- Joins the two upright side plates of a washing robot's tower and carries its two lifting plates.
- Datum: the machine's centreline, x across, z = 0 at the side plates' top edges.
- Side plates: stainless, 4 mm thick, outer faces at x = ±184. Their top edges can be stepped down for this part, up to 60 mm deep and 60 mm long.
- Lifting plates: stainless, 12 mm thick across x and 40 mm wide, centred at x = ±206, with their feet at z = 0.
- Load: the whole machine, 270 kg, may hang on one lifting plate: 2,700 N upward.
- Room: covers leave x = ±250.
- Wet, with ammonia and manure; nothing may collect inside.
- 60 a year.

The lifting plates stand outside the side plates, so this part is a beam with two short overhangs. One plate with the full 2,700 N, 22 mm out from the side plate's face, bends it with 59 N m.

I take 40 × 40 × 4 square tube in 304. Its section modulus is about 5,800 mm³, so the stress is near 10 MPa. A thinner wall would carry the load too, but 4 mm matches the side plates and takes a full weld to a 12 mm lifting plate without burning through. The flat top gives those plates a seat, and the square section sits in a plain step in each side plate.

The length is 436 mm, which leaves 6 mm beyond each lifting plate's outer face for the weld bead. Both ends stay open, so pickling acid and wash water run out. Two saw cuts make the part; it has no holes.

CAD program (build123d, mm):

```python
"""Tie tube. The origin is at its centre, 20 mm below the side plates' top edges."""

from build123d import *

EYE_X = 206
EYE_T = 12
TIE = (40, 40, 4)
CUT = Mode.SUBTRACT


def both(u, centre=0):
    return (centre - u, centre + u)


def outline(points):
    """A flat shape through corners (u, v) or (u, v, radius)."""
    face = Face(Wire.make_polygon([p[:2] for p in points]))
    for p in points:
        if len(p) > 2:
            face = face.fillet_2d(p[2], [min(face.vertices(), key=lambda v: (v.center() - Vector(p[:2])).length)])
    return face if face.normal_at().Z > 0 else -face


def oblong(u, v, r=0):
    return outline([(a, b, r)[:3 if r else 2] for a, b in ((u[0], v[0]), (u[1], v[0]), (u[1], v[1]), (u[0], v[1]))])


def slab(face, axis, span, mode=Mode.ADD):
    """A flat shape drawn out along an axis; its two coordinates are the other axes in their order."""
    plane = {"x": Plane.YZ.offset(min(span)), "y": Plane.XZ.offset(-max(span)), "z": Plane.XY.offset(min(span))}[axis]
    extrude(plane * face, amount=abs(span[1] - span[0]), dir=plane.z_dir, mode=mode, clean=False)


w, h, t = TIE
with BuildPart() as part:
    slab(oblong(both(w / 2), both(h / 2), 6), "x", both(EYE_X + EYE_T))
    slab(oblong(both(w / 2 - t), both(h / 2 - t), 6 - t), "x", both(EYE_X + EYE_T), CUT)

result = part.part
```
